Design the housing that joins a crawler's turning camera head to its lift and holds the twin lamp above it. The datum is on the head's turning axis, 1 mm behind the head's flange.

- Lift: arms on 8 mm shoulder pins, 10 ahead and 84 up, bushes from 65.2 out. Links on a 10 mm cross axle, 22 behind and 103 up, bushes from 39.7 out.
- Head: bearing 41 × 8, from 10 to 18 behind; two seals 35 × 4 before it. The flange has a greased groove, 58 to 63 across, 2 deep.
- Drive: gear 58 across, 22.5 to 27.5 behind; idler 36 across on a 4 mm pin, 45 up; the motor's pinion 22 across, 11.4 to the left and 69.5 up.
- Lamp: two reflectors, 27.5 across and 14 deep, on one board.
- Folded, it drops into a recess of 46 radius.

Loads: a 2.7 kg head, and knocks of 80 N at the pins. Submerged to 10 m. 120 a year.

Bearing, idler and lift pivots must hold their places to one another, so they all sit in one block. The lamp joins them: its wires reach the gear room through an 8 mm hole, with no outside cable to snag. I mill it from 6061, lamp from the front and gear room from the rear, and anodise it. At 120 a year a casting die wouldn't pay.

The body's 45 mm radius leaves 1 mm in the recess. Behind the lamp it narrows to 39.5 mm each side and rises to carry the links' axle. The lamp's ears reach 65 mm out to the arms. There each pin's 8 mm shoulder sits 3 mm deep, so a knock loads the shoulder and not the thread.

The bearing's seat ends 0.2 mm short of its rear face, so a retainer clamps the ring firmly. In front, a rib 59 to 62 mm across stands 2.5 mm high in the flange's groove, 0.5 mm clear, and keeps grit from the seals.

The model, in FreeCAD:

```python
"""Carrier."""

import math
import FreeCAD as App
import Part
from FreeCAD import Vector

SIDES = (1, -1)
AFT = (0, 1, 0)
FORE = (0, -1, 0)
PITCH = {1.6: 0.35, 2: 0.4, 2.5: 0.45, 3: 0.5, 4: 0.7, 5: 0.8, 6: 1, 8: 1.25}  # ISO metric coarse
LEAD_IN = 0.5
GROOVE_W = 2
GROOVE_DEEP = 1.15
SEAL_OFF = 2.8  # less 0.6, this is the way from a room's wall to the middle of its O-ring
LINK_OFFSET = (32, 19)
LINK_AXLE_D = 10
PIN_D = 8
PIN_SUNK = 3
ARM_ON_CARRIER = (-10, 84)
LINK_ON_CARRIER = (ARM_ON_CARRIER[0] + LINK_OFFSET[0], ARM_ON_CARRIER[1] + LINK_OFFSET[1])
CARRIER_R, CARRIER_T, CARRIER_STEP_Z, CARRIER_BOX, CARRIER_EDGE, CARRIER_EDGE_Z, CARRIER_REAR_EDGE = 45, 31, 64, (39.5, 111), 6, 46, 1.5
CARRIER_ROOM_R, CARRIER_ROOM_Z, CARRIER_FLOOR, CARRIER_LEDGE = 30.5, 62, 4, 28.5
LAMP_Y = (-21, 11)
LAMP_EAR = 65
LAMP_OUT_R = 113.5
LAMP_IN_R = 68
LAMP_AT = (33, 84)
LAMP_FLOOR = -5
LAMP_WIRES = (-5, 83)
LAMP_SCREWS = [(0, 71.5, -90), *[(s * x, z, 90 + s * (way - 90)) for s in SIDES for x, z, way in ((18, 108, 80), (59.5, 84, 0), (35, 62.5, -100))]]  # x, z, and an angle that this part doesn't use
LAMP_BOARD_SCREWS = [(s * 11, 89) for s in SIDES]
COVER_SCREW_R = 36.4
COVER_SCREWS = [(s * COVER_SCREW_R * math.cos(math.radians(a)), z + COVER_SCREW_R * math.sin(math.radians(a))) for s in SIDES for z, a in ((0, -60), (0, 0), (CARRIER_ROOM_Z - 12, 0), (CARRIER_ROOM_Z, 55))]
ROLL_SEAL, ROLL_WEB_Y = (28, 35, 4), (4, 5)  # two seals stand back to back on the web
LABYRINTH = (59, 62, 2.5)
ROLL_BEARING_Y = (10, 18)
RETAINER_PCD = 50
RETAINER_SCREWS = 6
RETAINER_GAP = 0.2  # the outer ring stands this much out of its seat, and 0.08 at its narrowest, so that the retainer clamps it
HEAD_M = 1
ROLL_TEETH = 56
TILT_TEETH = 34
ROLL_IDLER_Z = HEAD_M * (ROLL_TEETH + TILT_TEETH) / 2
IDLER_BOSS = (10, 21)
HEAD_BOARD_SCREWS = [(s * 24.5, z) for s in SIDES for z in (35, 54)]


def front(y):
    """Sketch in (x, z); its normal is -y."""
    return App.Placement(Vector(0, y, 0), App.Rotation(Vector(1, 0, 0), 90))


def polar(r, angle):
    return r * math.cos(math.radians(angle)), r * math.sin(math.radians(angle))


def bolt_circle(d, count, start=0):
    return [polar(d / 2, start + 360 * k / count) for k in range(count)]


def mirrored(*half):
    """The corners of a right half, followed by those of the left."""
    return [*half, *[(-c[0], *c[1:]) for c in reversed(half) if c[0]]]


def rounded(*corners):
    """A face through corners (x, y), or (x, y, radius) where it is rounded."""
    points, turns = [Vector(c[0], c[1], 0) for c in corners], []
    for k, (p, c) in enumerate(zip(points, corners)):
        a, b = (points[k - 1] - p).normalize(), (points[(k + 1) % len(points)] - p).normalize()
        half, r = a.getAngle(b) / 2, c[2] if len(c) > 2 else 0
        if r:
            run = r / math.tan(half)
            turns.append((p + a * run, p + (a + b).normalize() * (r * (1 / math.sin(half) - 1)), p + b * run))
        else:
            turns.append((p,))
    edges = []
    for here, after in zip(turns, turns[1:] + turns[:1]):
        if len(here) == 3:
            edges.append(Part.Arc(*here).toShape())
        if (here[-1] - after[0]).Length > 1e-6:
            edges.append(Part.LineSegment(here[-1], after[0]).toShape())
    return Part.Face(Part.Wire(edges))


def panel(x0, x1, y0, y1, r=0):
    return rounded((x0, y0, r), (x1, y0, r), (x1, y1, r), (x0, y1, r))


def upright_slot(r, low, high):
    return panel(-r, r, low - r, high + r, r)


def grown(face, by):
    return face.makeOffset2D(by)


def prism(plane, face, amount):
    return face.extrude(Vector(0, 0, amount)).transformed(plane.toMatrix())


def cord_groove(plane, path, way):
    """The groove for an O-ring whose middle runs round path; way: 1 along the plane's normal, -1 against it."""
    outer = prism(plane, grown(path, GROOVE_W / 2), way * GROOVE_DEEP)
    return outer.cut(prism(plane, grown(path, -GROOVE_W / 2), way * GROOVE_DEEP))


def holes(shape, mouths, way, *steps, lead_in=0):
    """Holes along way from each mouth; each step is (diameter, depth from the mouth)."""
    for d, depth in steps:
        shape = shape.cut([Part.makeCylinder(d / 2, depth, Vector(*at), Vector(*way)) for at in mouths])
    if lead_in:
        r = steps[0][0] / 2
        shape = shape.cut([Part.makeCone(r + lead_in, r, lead_in, Vector(*at), Vector(*way)) for at in mouths])
    return shape


def tapped(shape, mouths, way, size, depth):
    """Blind threads, drilled two pitches deeper."""
    return holes(shape, mouths, way, (size, depth), (size - PITCH[size], depth + 2 * PITCH[size]))


def lamp_outline():
    """A kidney about the roll axis, with an ear at each end."""
    z = LAMP_AT[1]
    top, under = LAMP_OUT_R / math.cos(math.radians(24)), LAMP_IN_R / math.cos(math.radians(25))
    return rounded(*mirrored((0, under, LAMP_IN_R), (39.5, under - 39.5 * math.tan(math.radians(25)), 5), (51, 64, 18), (57.5, z - 7.5, 5), (LAMP_EAR, z - 5.5, 3), (LAMP_EAR, z + 5, 3),
                             (55, top - 55 * math.tan(math.radians(24)), 14), (0, top, LAMP_OUT_R)))


def lamp_room():
    x, z, r = *LAMP_AT, 15
    return rounded(*mirrored((12, z - 6, 20), (x - 6, z - r, r), (x + r, z - r, r), (x + r, z + r, r)))


def carrier_room():
    return upright_slot(CARRIER_ROOM_R, 0, CARRIER_ROOM_Z)


def make_carrier():
    """Lamp housing and roll bearing's housing in one. Its rooms are joined by the hole for the lamp's wires."""
    r, (box_x, box_z), (boss_d, boss_y) = CARRIER_R, CARRIER_BOX, IDLER_BOSS
    gears = [(20, 31, 4.2), (20, 58, 3), (28, 64, 4.2), (28, 72, 4.2), (16, 88, 8)]
    bevel, seat = [(r - CARRIER_EDGE, 0), (r + CARRIER_EDGE, 0), (r, CARRIER_EDGE)], ROLL_BEARING_Y[1] - RETAINER_GAP
    rear_bevel = [(r - CARRIER_REAR_EDGE, CARRIER_T), (r, CARRIER_T - CARRIER_REAR_EDGE), (r + CARRIER_REAR_EDGE, CARRIER_T)]

    low, high = [prism(front(CARRIER_T), rounded(*mirrored((r, -r, r), (r, CARRIER_STEP_Z - 4), (box_x, CARRIER_STEP_Z + 2, 5.5), (box_x, top, 6))), length)
                 for top, length in ((LAMP_AT[1], CARRIER_T), (box_z, CARRIER_T - LAMP_Y[1]))]  # behind the lamp it rises to the links' axle
    carrier = low.fuse(high).removeSplitter()
    carrier = carrier.cut(rounded(*bevel).revolve(Vector(0, 0, 0), Vector(0, 1, 0), 180))  # the bevel round the front, which runs out under the lamp
    carrier = carrier.cut(rounded(*rear_bevel).revolve(Vector(0, 0, 0), Vector(0, 1, 0), 180))
    for s in SIDES:
        carrier = carrier.cut(rounded(*[(s * x, y) for x, y in rear_bevel]).extrude(Vector(0, 0, CARRIER_STEP_Z)))
        carrier = carrier.cut(rounded(*[(s * x, y) for x, y in bevel]).extrude(Vector(0, 0, CARRIER_EDGE_Z)))
        carrier = carrier.cut(Part.makeCone(CARRIER_EDGE, 0, CARRIER_EDGE, Vector(s * r, 0, CARRIER_EDGE_Z), Vector(*AFT)))

    ring = Part.makeCylinder(LABYRINTH[1] / 2, LABYRINTH[2], Vector(0, 0, 0), Vector(*FORE))
    ring = ring.cut(Part.makeCylinder(LABYRINTH[0] / 2, LABYRINTH[2], Vector(0, 0, 0), Vector(*FORE)))
    carrier = carrier.fuse(ring).removeSplitter()
    carrier = carrier.fuse(prism(front(LAMP_Y[1]), lamp_outline(), LAMP_Y[1] - LAMP_Y[0])).removeSplitter()
    carrier = carrier.cut(prism(front(LAMP_FLOOR), lamp_room(), LAMP_FLOOR - LAMP_Y[0]))
    carrier = carrier.cut(cord_groove(front(LAMP_Y[0]), grown(lamp_room(), SEAL_OFF - 0.6), -1))

    carrier = carrier.cut(prism(front(CARRIER_T), carrier_room(), CARRIER_T - CARRIER_LEDGE))
    carrier = carrier.cut(prism(front(CARRIER_LEDGE), rounded(*mirrored((CARRIER_ROOM_R, -CARRIER_ROOM_R, CARRIER_ROOM_R), (CARRIER_ROOM_R, 25, 4.5), (*gears[0][:2], 3), *gears[1:])), CARRIER_LEDGE - seat))
    carrier = carrier.cut(prism(front(seat), rounded(*mirrored(*gears)), seat - CARRIER_FLOOR))
    boss = Part.makeCylinder(boss_d / 2, boss_y - CARRIER_FLOOR, Vector(0, CARRIER_FLOOR, ROLL_IDLER_Z), Vector(*AFT))
    carrier = carrier.fuse(boss).removeSplitter()
    carrier = holes(carrier, [(0, boss_y, ROLL_IDLER_Z)], FORE, (4, 7))
    carrier = carrier.cut(cord_groove(front(CARRIER_T), grown(carrier_room(), SEAL_OFF - 0.6), 1))

    carrier = holes(carrier, [(0, seat, 0)], FORE, (41, seat - ROLL_BEARING_Y[0]), (ROLL_SEAL[1], seat - ROLL_WEB_Y[1]), (31, seat), lead_in=LEAD_IN)  # crossed roller bearing, inner seal, web
    carrier = holes(carrier, [(0, 0, 0)], AFT, (ROLL_SEAL[1], ROLL_WEB_Y[0]), lead_in=LEAD_IN)  # outer seal
    carrier = holes(carrier, [(LAMP_WIRES[0], LAMP_FLOOR, LAMP_WIRES[1])], AFT, (8, CARRIER_FLOOR - LAMP_FLOOR))  # the lamp's wires and their plug
    carrier = tapped(carrier, [(x, seat, z) for x, z in bolt_circle(RETAINER_PCD, RETAINER_SCREWS)], FORE, 3, 7)
    carrier = tapped(carrier, [(x, CARRIER_LEDGE, z) for x, z in HEAD_BOARD_SCREWS], FORE, 3, 6)
    carrier = tapped(carrier, [(x, CARRIER_T, z) for x, z in COVER_SCREWS], FORE, 3, 6)
    carrier = tapped(carrier, [(x, LAMP_Y[0], z) for x, z, _ in LAMP_SCREWS], AFT, 3, 5.5)
    carrier = tapped(carrier, [(x, LAMP_FLOOR, z) for x, z in LAMP_BOARD_SCREWS], AFT, 3, 5.5)
    for s in SIDES:
        carrier = holes(carrier, [(s * LAMP_EAR, *ARM_ON_CARRIER)], (-s, 0, 0), (PIN_D, PIN_SUNK))  # the pin's shoulder bears here, not its thread
        carrier = tapped(carrier, [(s * (LAMP_EAR - PIN_SUNK), *ARM_ON_CARRIER)], (-s, 0, 0), 6, 9.5)

    # the links' axle goes right through, with a lead-in at each end
    carrier = holes(carrier, [(box_x, *LINK_ON_CARRIER)], (-1, 0, 0), (LINK_AXLE_D, 2 * box_x), lead_in=LEAD_IN)
    carrier = carrier.cut(Part.makeCone(LINK_AXLE_D / 2 + LEAD_IN, LINK_AXLE_D / 2, LEAD_IN, Vector(-box_x, *LINK_ON_CARRIER), Vector(1, 0, 0)))
    return carrier.removeSplitter()


result = make_carrier()
Part.show(result)
```
